- Front half of a toy robot's gearbox; 200,000 a year, greased, indoors.
- Datum: crank axis, on the middle plane. h is height above it, d is depth forward of the joint with the rear half.
- Rear half: same outline, 85 mm high, 37 mm at the widest. 2.3 mm tapping screws at x ±7.5, h 17.9 and x -9, h 38.9. The first two run into 5 mm posts, which reach d 7.65 and carry the legs; leg hubs end at d 2.0.
- Crank: its inner eccentric ends at d 2.3. Its 5 mm journal is put in from outside once the halves are closed, and carries a second eccentric, which starts at d 9.5, reaches 9.2 mm from the axis and drives the plate.
- Clutch shaft: 2 mm, h 30.2; its gear's hub ends at d 6.95.
- Worm wheel: fixed 2 mm pin to d 8, x 7.5, h 36.6; pinion ends at d 6.4.
- Motor: stands at h 44.9, 25 mm long, 20.1 mm wide, 15.1 mm across its flats. A 6.15 mm boss points down; the terminals stand on top, at x ±7, beside a 10 mm boss that is 2 mm high.
- Outside, a 3 mm plate slides up and down 3.2 mm each way, its back at d 9.7. It has 5.2 mm slots at h 16.4 and 62.9.
- Legs leave below, 5.8 mm thick, their fronts at d 2.4.

Every axis runs fore and aft except the motor's, so a tray that closes over them from the front locates all of them at once, but for the crank, whose journal follows from outside. It is moulded in ABS, 9 mm deep with a floor of 1.35 mm. The inside depth of 7.65 mm is half the motor's flats plus a little play.

A foot that is pulled loads the leg posts. So their free ends enter 5 mm sockets here, and each post is held at both ends. The sockets' bosses, and one round the 5.2 mm crank bearing, end 0.15 to 0.2 mm short of the turning parts and set their end play. The clutch gear gets a small thrust boss, 3.8 mm across. The wheel's pin sits in a blind hole.

Outside stand two 5 mm guide posts on wider shoulders. They leave 3.3 mm for the 3 mm plate, and 2.3 mm washer-headed tapping screws close them. Corners on the floor have a 0.75 mm radius, but those at the motor's two ends and at the foot of the thrust boss, which is only 0.5 mm high, stay square.

CAD program (FreeCAD, mm):

```python
"""Gearbox front. The brief's datum lies at x 0, y -1.5, z 58.1 here: z = h + 58.1 and y = -1.5 - d, so forward is -y."""

import math
import FreeCAD as App
import Part
from FreeCAD import Vector

THIN = 1.5  # wall
DRAFT, LEAD_IN = 0.7, 0.3
SHUT_OFF = 4  # degrees that a notch's edge leans, where the mould's halves shut on each other
PILOT_D = 1.8
CLEAR_D = 2.6
BOSS_D = 4.8
MODULE = 0.5
CLOSER = 0.1  # spur gears stand this much closer than their pitch circles, since their bearings' play lets them part under load
WHEEL_TEETH, PINION_TEETH, CLUTCH_TEETH, SLIDER_TEETH, IDLER_TEETH, CRANK_TEETH = 20, 10, 30, 24, 34, 44
WORM_D = 5
SHAFT_D = 2
RUN_D = 2.2
BOX_Y, BOX_HALF = -1.5, 9  # the gearbox's parting and half its depth
BOX_IN = 7.65  # half the room between its walls: a size 130 motor across its flats
MOTOR_Z = 103
MOTOR_L = 25
MOTOR_BOSS_D = 6.15
HIP_X, HIP_Z, POST_D = 7.5, 76, 5  # the leg posts; an idler gear between crank and clutch runs on the one at +x
CRANK_AWAY = MODULE * (CRANK_TEETH + IDLER_TEETH) / 2 - CLOSER
CRANK_Z = HIP_Z - math.sqrt(CRANK_AWAY ** 2 - HIP_X ** 2)
CLUTCH_Z = HIP_Z + math.sqrt((MODULE * (IDLER_TEETH + SLIDER_TEETH) / 2 - CLOSER) ** 2 - HIP_X ** 2)
WHEEL_X = (WORM_D + MODULE * WHEEL_TEETH) / 2
WHEEL_Z = CLUTCH_Z + math.sqrt((MODULE * (PINION_TEETH + CLUTCH_TEETH) / 2 - CLOSER) ** 2 - WHEEL_X ** 2)
THRUST_D = 3.8
THRUST_H = 0.5
WHEEL_END = 6.4
WHEEL_SHAFT_L = 16
CRANK_HUB_D = 5
BOX = [(6, 44.7, 5), (13.5, 52, 6), (18.6, 71, 8), (18.6, 81, 4), (15.3, 86, 2), (15.3, 101.5, 2.5), (11.7, 104.5, 1), (11.7, 129.6, 1.4)]
BOX_EDGE_R = 1.2
BOX_SCREWS = [(-HIP_X, HIP_Z), (HIP_X, HIP_Z), (-9, 97)]
GUIDES, GUIDE_D = [(0, 74.5), (0, 121)], 5
CROSS_Y = -11.2
CROSS_T = 3
GUIDE_TOP = CROSS_Y - CROSS_T - 0.2
PLAY = 0.2
LEG_Y = -1
STRUT_T = 5.8
HUB_T = 5


def both(half):
    """A whole outline from its +x half."""
    return [*half, *((-p[0], *p[1:]) for p in reversed(half) if p[0])]


def oblong(x0, x1, z0, z1):
    return [(x0, z0, 0), (x1, z0, 0), (x1, z1, 0), (x0, z1, 0)]


def outline(points, y, grow=0):
    """The edges of an (x, z, corner radius) polygon at that y, grown by an offset."""
    places = [Vector(x, y, z) for x, z, _ in points]
    corners = []
    for i, here in enumerate(places):
        u = (here - places[i - 1]).normalize()
        v = (places[(i + 1) % len(places)] - here).normalize()
        m, n = Vector(0, 1, 0).cross(u), Vector(0, 1, 0).cross(v)  # outward
        bulge = 1 if u.cross(v).y < 0 else -1
        radius = max(points[i][2] + bulge * grow, 0)
        tip = here + (m + n) * (grow / (1 + m.dot(n)))
        reach = radius * math.tan(u.getAngle(v) / 2)
        start, end = tip - u * reach, tip + v * reach
        middle = start + ((m + n).normalize() - m) * (bulge * radius)
        corners.append((start, middle, end, radius))
    edges = []
    for i, (start, middle, end, radius) in enumerate(corners):
        if radius > 0:
            edges.append(Part.Arc(start, middle, end).toShape())
        edges.append(Part.LineSegment(end, corners[(i + 1) % len(corners)][0]).toShape())
    return edges


def prism(points, y, length, taper=0, grow=0):
    """An outline drawn out from y toward -y, narrowing by the taper."""
    near = outline(points, y, grow)
    far = outline(points, y - length, grow - abs(length) * math.tan(math.radians(taper)))
    faces = [Part.Face(Part.Wire(near)), Part.Face(Part.Wire(far))]
    for a, b in zip(near, far):
        a0, a1 = (v.Point for v in a.Vertexes)
        b0, b1 = (v.Point for v in b.Vertexes)
        if isinstance(a.Curve, Part.Circle):
            angle = math.degrees(a.Length / a.Curve.Radius)
            faces.append(Part.makeLine(a0, b0).revolve(a.Curve.Center, a.Curve.Axis, angle))
        else:
            faces.append(Part.Face(Part.makePolygon([a0, a1, b1, b0, a0])))
    solid = Part.Solid(Part.Shell(faces))
    if solid.Volume < 0:
        solid.reverse()
    return solid


def turned(profile, x, z):
    """A (radius, y) profile revolved about the line along y at (x, z)."""
    points = [Vector(x + r, y, z) for r, y in profile]
    return Part.Face(Part.makePolygon(points + points[:1])).revolve(Vector(x, 0, z), Vector(0, 1, 0), 360)


def peg(d, root, tip, draft=0):
    """A pin that is d across at its tip and thickens toward its root."""
    way = tip - root
    if draft:
        return Part.makeCone(d / 2 + way.Length * math.tan(math.radians(draft)), d / 2, way.Length, root, way)
    return Part.makeCylinder(d / 2, way.Length, root, way)


def pegs(d, places, root, tip, draft=0):
    """Such pins along y, at (x, z)."""
    return [peg(d, Vector(x, root, z), Vector(x, tip, z), draft) for x, z in places]


def lead_in(d, mouth, way):
    """The chamfer at the mouth of a bore that runs that way."""
    return peg(d - 0.1, mouth - way * 0.05, mouth + way * (LEAD_IN + 0.05), 45)


def pilots(places, mouth, floor, d=PILOT_D):
    """The holes along y, at (x, z), that tapping screws cut their thread in, narrowing by half a degree."""
    length = abs(floor - mouth)
    tip_d = d + 0.05 - 2 * length * math.tan(math.radians(0.5))
    return pegs(tip_d, places, mouth - math.copysign(0.5, floor - mouth), floor, 0.5)


def edges_at(shape, y):
    return [e for e in shape.Edges if abs(e.CenterOfMass.y - y) < 0.01]


CRANK_FRONT = 2.3
SHAFTS, WHEEL = [(0, CRANK_Z), (0, CLUTCH_Z)], [(WHEEL_X, WHEEL_Z)]
HIPS = BOX_SCREWS[:2]


def box_openings():
    """The front half's share of the slot for the legs, and of the window over the motor's terminals."""
    return [prism(oblong(-22, 22, 25, HIP_Z + 0.3), BOX_Y, BOX_Y - LEG_Y + STRUT_T / 2 + 0.4, SHUT_OFF),
            prism(oblong(-9, 9, MOTOR_Z + MOTOR_L - 1, 132), BOX_Y, 5.3, SHUT_OFF)]


def box_half():
    """A tray on the -y side of the parting, with the shelf that the motor stands on and a blind seat for the worm wheel's shaft."""
    floor, thrust = BOX_Y - BOX_IN, BOX_Y - (WHEEL_END + 0.15)
    box = both(BOX)
    part = prism(box, BOX_Y, BOX_HALF, DRAFT).cut(prism(box, BOX_Y, BOX_IN, 0.5, -THIN + 0.03))
    part = part.makeFillet(BOX_EDGE_R, edges_at(part, BOX_Y - BOX_HALF))
    # where walls stand on the floor, but for the one that the motor lies against
    corners = [e for e in edges_at(part, floor) if e.CenterOfMass.z < MOTOR_Z - 1 or abs(e.CenterOfMass.x) > 1]
    part = part.makeFillet(THIN / 2, corners)
    shelf = prism(oblong(-14.3, 14.3, MOTOR_Z - 1.4, MOTOR_Z), floor, -BOX_IN, 0.5)
    shelf = shelf.common(prism(box, BOX_Y, BOX_HALF, 0, -0.7))
    part = part.fuse(shelf).removeSplitter()
    part = part.fuse(pegs(BOSS_D - 0.4, WHEEL, floor, thrust, DRAFT)).removeSplitter()
    part = part.cut(pegs(SHAFT_D + 0.05, WHEEL, BOX_Y, BOX_Y - (WHEEL_SHAFT_L / 2 + 0.05)))
    part = part.cut(lead_in(SHAFT_D + 0.05, Vector(WHEEL_X, thrust, WHEEL_Z), Vector(0, -1, 0)))
    motor_boss = peg(MOTOR_BOSS_D + 0.15, Vector(0, BOX_Y, MOTOR_Z - 2), Vector(0, BOX_Y, MOTOR_Z + 1))
    motor_boss = motor_boss.rotated(Vector(0, BOX_Y, 0), Vector(0, 0, 1), 90)  # keeps its seam off the parting
    return part.cut(box_openings() + [motor_boss]).removeSplitter()


def make_gearbox_front():
    floor, face = BOX_Y - BOX_IN, BOX_Y - BOX_HALF
    hip_top = LEG_Y - HUB_T / 2 - 0.15
    part = box_half()
    part = part.fuse(pegs(POST_D + 2.8, HIPS, floor, hip_top, DRAFT)
                     + pegs(CRANK_HUB_D + 3, SHAFTS[:1], floor, BOX_Y - CRANK_FRONT - 0.2, DRAFT)).removeSplitter()
    # the roots of the bosses and the underside of the motor's shelf
    corners = [e for e in edges_at(part, floor)
               if len(e.Vertexes) == 1 or (abs(e.CenterOfMass.z - (MOTOR_Z - 1.4)) < 0.01 and abs(e.CenterOfMass.x) < 1)]
    part = part.makeFillet(THIN / 2, corners)
    r = GUIDE_D / 2
    guide = [(0, face), (r + 1.25, face), (r + 1.25, CROSS_Y + 0.1), (r, CROSS_Y + 0.1), (r, GUIDE_TOP + LEAD_IN), (r - LEAD_IN, GUIDE_TOP), (0, GUIDE_TOP)]
    part = part.fuse(pegs(THRUST_D, SHAFTS[1:], floor, floor + THRUST_H, DRAFT)
                     + [turned(guide, x, z) for x, z in GUIDES]).removeSplitter()
    part = part.cut(pegs(POST_D, HIPS, 0, floor, 0.5))
    part = part.cut(pegs(CLEAR_D, BOX_SCREWS, -12, floor + 0.5) + pilots(GUIDES, GUIDE_TOP, floor + 0.5))
    part = part.cut(pegs(CRANK_HUB_D + PLAY, SHAFTS[:1], face - 0.1, 0, 0.5) + pegs(RUN_D, SHAFTS[1:], -12, 0))
    part = part.cut([lead_in(CRANK_HUB_D + PLAY + 0.2, Vector(0, face, CRANK_Z), Vector(0, 1, 0)),
                     lead_in(RUN_D, Vector(0, floor + THRUST_H, CLUTCH_Z), Vector(0, -1, 0))])
    part = part.cut([lead_in(POST_D + 0.1, Vector(x, hip_top, z), Vector(0, -1, 0)) for x, z in HIPS])
    return part.removeSplitter()


result = make_gearbox_front()
Part.show(result)
```
